The head of our serving figure houses its eyes, camera and voice. Measure from the neck joint and neck axis.

The neck is 104 mm across. A steel foot inside takes three M4 screws from below on a 62 mm circle, round a 30 mm cable hole. Eyes and camera look forward 125 mm up. A 66 mm loudspeaker faces backward 135 mm up, its rim 116 mm behind the axis, with a foam ring 60 × 80 × 16 to seal it. All this sits on one bracket, 132 wide and 108 high, which must come out through the face.

A dark window covers the face: 213 × 142 mm, 3 thick, 138 mm outside radius about a point 135 up, its middle at 125. Its sides bow by 14 and 5 mm, corners 18. It carries steel discs, 8 × 0.5, at ±99 and ±35 from its middle and lifts off without screws.

Allow a 60 N push 240 mm up. We need 200 yearly.

The window's curve settles the form: a ball of 138 mm radius, so that the face runs on flush. Two ear pods widen it to 322 mm. It is rotomoulded shut in PA6, 4 mm thick, which suits a closed ball at 200 a year. Face, neck holes and grille are cut afterwards, and it is painted.

The window lies in a moulded recess on a ledge, 9 mm wide above and below and 11 mm along the two sides. The opening inside is 193 × 126 mm, so the bracket passes. Four holes in the ledge hold 6 mm magnets that pull on the window's discs. These holes follow the ball's radius inward. With 9 mm at the sides too, they would run out through the opening's edge by 0.7 mm at the back of the ledge; 11 mm leaves 1.2 mm of wall there, and 2 mm or more beside the magnets.

Sound leaves through 37 holes of 5.5 mm in the back, 880 mm² in all. They spread over 56.5 mm and stay inside the foam ring, so the head serves as the loudspeaker's box.

The ball blends into the neck with an 8 mm radius. The push makes 14.4 N m there, about 125 N in the most loaded of the three screws.

CAD program (build123d, mm):

```python
"""Head. The origin is the ball's middle, 135 above the neck joint, and the face looks to -y. NECK_TOP and HEAD_Z are heights above the floor."""

import functools
import math
from build123d import *

DOWN = (Align.CENTER, Align.CENTER, Align.MAX)
SIDES = (1, -1)  # the robot's left, then its right
CLEAR = {3: 3.4, 4: 4.5, 5: 5.5, 6: 6.6, 8: 9}  # clearance holes, ISO 273
WALL = 4
NECK_TOP = 1260
NECK_R, NECK_BLEND = 52, 8  # the head's ball blends into the neck
CORNER_FILL = 2.5  # the powder rounds the inside of a sharp edge
NECK_HOLE = 30
NECK_CIRCLE = 62
HEAD_Z, HEAD_R = 1395, 138
EAR_START = 51  # degrees from the head's middle plane at which the ball runs into the ear pod
EAR = [(115, 76), (124, 63), (137, 50), (151, 33), (159, 15), (161, 0)]  # x and radius
VISOR_W = 215
VISOR_H = 144
VISOR_BOW = (14, 5)
VISOR_R = 19
VISOR_T = 3
VISOR_LEDGE = 9  # above and below
VISOR_LEDGE_SIDE = 11  # the magnets' holes lean toward the opening, and need a wall beside them
VISOR_DROP = 10
MAGNET, MAGNET_AT, STRIKE = (6, 3), (99, 35), (8, 0.5)  # four in the ledge hold steel discs on the visor, which a suction cup lifts out
LEDGE_R = HEAD_R - VISOR_T - STRIKE[1]
VOICE_HOLE, VOICE_PITCH, VOICE_RINGS = 5.5, 8.5, 3  # the loudspeaker's grille in the back of the head is 880 mm2, a third of its cone


def ring_of(count, diameter, first=-90):
    """Places on a bolt circle."""
    return [(diameter / 2 * math.cos(a := math.radians(first + 360 * k / count)), diameter / 2 * math.sin(a)) for k in range(count)]


def facing(y):
    """A sketch plane at y with x to the right and z up; it looks forward."""
    return Plane.XZ.offset(-y)


def neck_screws():
    return ring_of(3, NECK_CIRCLE, 90)


def neck_holes(y=0, screw=CLEAR[4]):
    """The cable hole and the three screw holes of the neck."""
    with BuildSketch() as holes:
        with Locations((0, y)):
            Circle(NECK_HOLE / 2)
            with Locations(neck_screws()):
                Circle(screw / 2)
    return holes.sketch


def visor_outline(grow, narrow=0):
    """A rectangle with bowed sides and round corners, a little below the middle of the head; narrow draws in its left and right sides."""
    half = VISOR_W / 2 - narrow
    x, z = half - VISOR_BOW[0], VISOR_H / 2 - VISOR_BOW[1]
    with BuildSketch() as outline:
        with BuildLine():
            for s in SIDES:
                ThreePointArc((s * x, -z - VISOR_DROP), (s * half, -VISOR_DROP), (s * x, z - VISOR_DROP))
                ThreePointArc((-x, s * z - VISOR_DROP), (0, s * VISOR_H / 2 - VISOR_DROP), (x, s * z - VISOR_DROP))
        make_face()
        fillet(outline.vertices(), VISOR_R)
        if grow:
            offset(amount=grow)
    return outline.sketch


def ball(radius):
    """A ball with its poles at the ears and its seam behind."""
    return Solid.make_sphere(radius, Plane((0, 0, 0), x_dir=(0, 1, 1), z_dir=(1, 0, 0)))


def visor_recess():
    """The visor's bed; its walls stand square to the ball."""
    with BuildPart(mode=Mode.PRIVATE) as window:
        with BuildSketch(facing(-10)):
            add(visor_outline(0))
        extrude(amount=HEAD_R)
        add(ball(LEDGE_R), mode=Mode.SUBTRACT)
    return Solid.thicken(window.faces().filter_by(GeomType.SPHERE)[0], -10)


@functools.cache
def head_body(wall=0):
    """The head about its own middle as moulded, or with wall the room in it."""
    way = Vector(math.sin(math.radians(EAR_START)), math.cos(math.radians(EAR_START)))
    ear = Edge.make_spline([way * HEAD_R, *map(Vector, EAR)], [Vector(way.Y, -way.X), Vector(0, -1)])
    spots = [ear @ (k / 12) + (ear % (k / 12)).cross(Vector(0, 0, 1)) * wall for k in range(13)]
    with BuildPart() as body:
        with BuildSketch(Plane((0, 0, 0), x_dir=(1, 0, 0), z_dir=(0, -1, 1))):
            with BuildLine():
                ThreePointArc((-spots[0].X, spots[0].Y), (0, HEAD_R - wall), spots[0])
                for s in SIDES:
                    Spline([(s * p.X, p.Y) for p in spots[:-1]] + [(s * spots[-1].X, 0)], tangents=[(s * way.Y, -way.X), (0, -1)])
                Line((-spots[-1].X, 0), (spots[-1].X, 0))
            make_face()
        revolve(axis=Axis.X)
        Cylinder(NECK_R - wall, HEAD_R + NECK_BLEND, align=DOWN)
        fillet([e for e in body.edges(Select.LAST) if abs((e @ 0.5).length - HEAD_R + wall) < 0.01 and e.bounding_box().max.Z < -EAR[0][0]], NECK_BLEND + wall)
        split(bisect_by=Plane.XY.offset(NECK_TOP - HEAD_Z + wall), keep=Keep.TOP)
        add(offset(visor_recess(), wall, mode=Mode.PRIVATE) if wall else visor_recess(), mode=Mode.SUBTRACT)
        if wall:
            fillet([e for e in body.edges() if abs((e @ 0.5).length - HEAD_R + wall) < 0.01 and e.bounding_box().max.Y < -40], CORNER_FILL)
    return body.part


def magnet_places():
    """On the visor's ledge; z looks outward."""
    spots = [Vector(x, -math.sqrt(LEDGE_R ** 2 - x * x - z * z), z) for x, z in grid([2 * v for v in MAGNET_AT], (0, -VISOR_DROP))]
    return [Location(Plane(spot, z_dir=spot)) for spot in spots]


def voice_holes():
    return [(0, 0)] + [spot for k in range(1, VOICE_RINGS + 1) for spot in ring_of(6 * k, 2 * k * VOICE_PITCH)]


def grid(size, at=(0, 0)):
    """The corners of a rectangle."""
    return [(at[0] + i * size[0] / 2, at[1] + k * size[1] / 2) for k in (-1, 1) for i in SIDES]


def bores(places, diameter):
    """A sketch of equal holes."""
    with BuildSketch() as holes:
        with Locations(places):
            Circle(diameter / 2)
    return holes.sketch


with BuildPart() as head:
    add(head_body())
    add(head_body(WALL), mode=Mode.SUBTRACT)
    with BuildSketch(facing(-40)):
        add(visor_outline(-VISOR_LEDGE, VISOR_LEDGE_SIDE - VISOR_LEDGE))
    extrude(amount=HEAD_R, mode=Mode.SUBTRACT)
    with BuildSketch(Plane.XY.offset(NECK_TOP - HEAD_Z - 1)):
        add(neck_holes())
    extrude(amount=WALL + 2, mode=Mode.SUBTRACT)
    with BuildSketch(facing(HEAD_R + 1)):
        add(bores(voice_holes(), VOICE_HOLE))
    extrude(amount=20, mode=Mode.SUBTRACT)
    with Locations(magnet_places()):
        Cylinder(MAGNET[0] / 2 + 0.05, 3 * WALL, mode=Mode.SUBTRACT)

result = head.part
```
